The tool ring of a support arm hangs on this part. Take the floor of the lower socket as datum, z up. The socket is 28.1 mm across and 22 mm deep, with a 6 mm cross pin at z = 11. At the top a clamp has a bore of 28.1 mm that starts at z = 108 and ends at z = 154. Its 6 mm cross pin is at z = 144. Seen from above, the lower pin is turned 50 degrees anticlockwise from the upper one.

Swivel, ring and tool weigh 13 kg. The tool adds up to 20 N m, as twist or as bending. The part is handled daily, indoors. 150 a year.

Socket and clamp call for a round part of 28 mm, and the two floors are 154 mm apart, so this is a length of tube that nearly fills the space between them. Mild steel S235 is enough, sawn to length and powder coated. The coat adds at least 0.12 mm to the diameter, and the bores leave only 0.1 mm, so the lower 23 mm and the upper 47 mm are masked and stay bare.

The wall is 3 mm, which the pins decide more than the bending does. In twist each wall takes 20 / (2 × 0.0125) = 800 N from the pin, on 3 × 6 mm: 44 MPa. Bending with 20 N m gives only 15 MPa.

The cross holes are 6.1 mm, so the pins slide through the tube and grip in its neighbours. They are drilled in a jig, at 10.5 and 143.5 mm from the lower end, which also sets the 50 degrees between them.

A tube of the full 154 mm touches both floors, and the pins have only 0.1 mm of play in it: sawn 0.2 mm too long, it no longer lets the upper pin in. So the tube is 153 mm long, which leaves 0.5 mm free at each floor.

The model, in FreeCAD:

```python
"""Drop tube."""

import FreeCAD as App
import Part
from FreeCAD import Vector

SLIP = 0.1
TUBE_D = 28
TUBE_WALL = 3
CORNER_L = 74
CORNER_BORE_L = 46
TUBE_PIN_D, TUBE_PIN_EDGE = 6, 10  # cross pins lock the tubes
SWIVEL_DROP = 254
SOCKET_Z = (67, 94)
SOCKET_DEPTH = 22
SOCKET_PIN_TURN = 50
DROP_Z = SOCKET_Z[1] - SOCKET_DEPTH
DROP_L = SWIVEL_DROP - (CORNER_L - CORNER_BORE_L) - DROP_Z  # from floor to floor; the lower one is at z = 0
DROP_GAP = 0.5  # free at each floor, so that a tube sawn a little long still lets both pins in
SOCKET_PIN_Z = DROP_Z + SOCKET_DEPTH / 2


def cross_hole(d, angle, z):
    """A cutter through the whole tube, square to its axis."""
    hole = Part.makeCylinder(d / 2, 2 * TUBE_D, Vector(-TUBE_D, 0, z), Vector(1, 0, 0))
    return hole.rotated(Vector(0, 0, 0), Vector(0, 0, 1), angle)


def tube(d, wall, length, z=0):
    base = Vector(0, 0, z)
    return Part.makeCylinder(d / 2, length, base).cut(Part.makeCylinder(d / 2 - wall, length, base))


# angle and height of each pin
DROP_PINS = [(SOCKET_PIN_TURN, SOCKET_PIN_Z - DROP_Z), (0, DROP_L - TUBE_PIN_EDGE)]

part = tube(TUBE_D, TUBE_WALL, DROP_L - 2 * DROP_GAP, DROP_GAP)
for angle, z in DROP_PINS:
    part = part.cut(cross_hole(TUBE_PIN_D + SLIP, angle, z))

result = part
Part.show(result)
```
